Housing for a 10 W underwater lamp, used to 30 m (0.3 MPa) in lakes and the sea. Datum: the window's seat, z toward the cable.

- LED module: 19 mm across, 11 mm long, its front 1 mm behind the seat. It must give its heat to the water.
- Window: a loose disc 30 x 4 mm, sealed by a 22 x 2 O-ring.
- A screwed ring with an M32 x 1 female thread, reaching to z = 8.5, holds the window down.
- Cable fitting at the rear, on the axis: M10 x 1.5 with a 10 mm stem, and an 18 mm hexagon with an O-ring beneath.
- Mount: a cradle of 18 mm radius and 22 mm width, centred at z = 22. One M5 screw comes through it square to the axis and enters 9 mm.
- Four a year.

Ten watts in a sealed can need a metal wall to the water, so the body is turned from solid 6061 and black anodised. About 40 cm2 of wetted surface should keep it within some 10 K of the water.

The outside is 36 mm to sit in the cradle. At the front a 20 x 12 mm room holds the module. The O-ring's groove round it is 1.5 mm deep and squeezes the 2 mm ring by 25 %.

The M32 thread is 7 mm long, with a 2 mm relief behind it. The shoulder comes at z = 9, half a millimetre past the ring's end, so the ring always tightens on the window first.

The length of 42 mm comes from stacking LED room, mounting screw and cable fitting without their holes meeting. The M5 hole is drilled 12 mm deep and stops about 2 mm short of the 5 mm wire passage, so no water gets in there.

The part in CadQuery (millimetres):

```python
"""Lamp body."""

import cadquery as cq

EDGE = 0.5  # chamfer on turned edges
LAMP_D, LAMP_L, LAMP_PIVOT_Z = 36, 42, 22
LAMP_THREAD_D = 32
LAMP_THREAD_L = 7
LAMP_RELIEF_D = 30.4
LAMP_RELIEF_W = 2
LAMP_ROOM_D, LAMP_ROOM_L, LAMP_WIRE_HOLE = 20, 12, 5
LAMP_RING, LAMP_GROOVE_W, LAMP_GROOVE_H = (22, 2), 2.7, 1.5
LAMP_GLAND_TAP_L = 12.5
LAMP_GLAND_DRILL_L = 15
LAMP_TAP_L, LAMP_DRILL_L = 10.5, 12


def turned(profile):
    """A turned piece from its half section (radius, z)."""
    return cq.Workplane("XZ").polyline(profile).close().revolve(360, (0, 0), (0, 1))


def drilled(d, depth):
    """The half section of a blind hole that ends in the drill's point, entering at z = 0 toward -z."""
    return [(0, 0), (d / 2, 0), (d / 2, -depth), (0, -depth - 0.3 * d)]


def tapped_hole(d, pitch, tap_l, drill_l):
    thread = cq.Workplane("XY").circle(d / 2).extrude(-tap_l)
    return turned(drilled(d - pitch, drill_l)).union(thread)


out, thread, room, step = LAMP_D / 2, LAMP_THREAD_D / 2, LAMP_ROOM_D / 2, LAMP_THREAD_L + LAMP_RELIEF_W
gland, pivot = tapped_hole(10, 1.5, LAMP_GLAND_TAP_L, LAMP_GLAND_DRILL_L), tapped_hole(5, 0.8, LAMP_TAP_L, LAMP_DRILL_L)
body = turned([(room, 0), (thread - 0.7, 0), (thread, 0.7), (thread, LAMP_THREAD_L), (LAMP_RELIEF_D / 2, LAMP_THREAD_L), (LAMP_RELIEF_D / 2, step),
               (out - EDGE, step), (out, step + EDGE), (out, LAMP_L - 2), (out - 2, LAMP_L), (LAMP_WIRE_HOLE / 2, LAMP_L),
               (LAMP_WIRE_HOLE / 2, LAMP_ROOM_L), (room, LAMP_ROOM_L)])
groove = cq.Workplane("XY").circle(LAMP_RING[0] / 2 + LAMP_GROOVE_W).circle(LAMP_RING[0] / 2).extrude(LAMP_GROOVE_H)

result = (
    body.cut(groove)
    .cut(gland.translate((0, 0, LAMP_L)))
    .cut(pivot.rotate((0, 0, 0), (0, 1, 0), 90).translate((out, 0, LAMP_PIVOT_Z)))
)
```
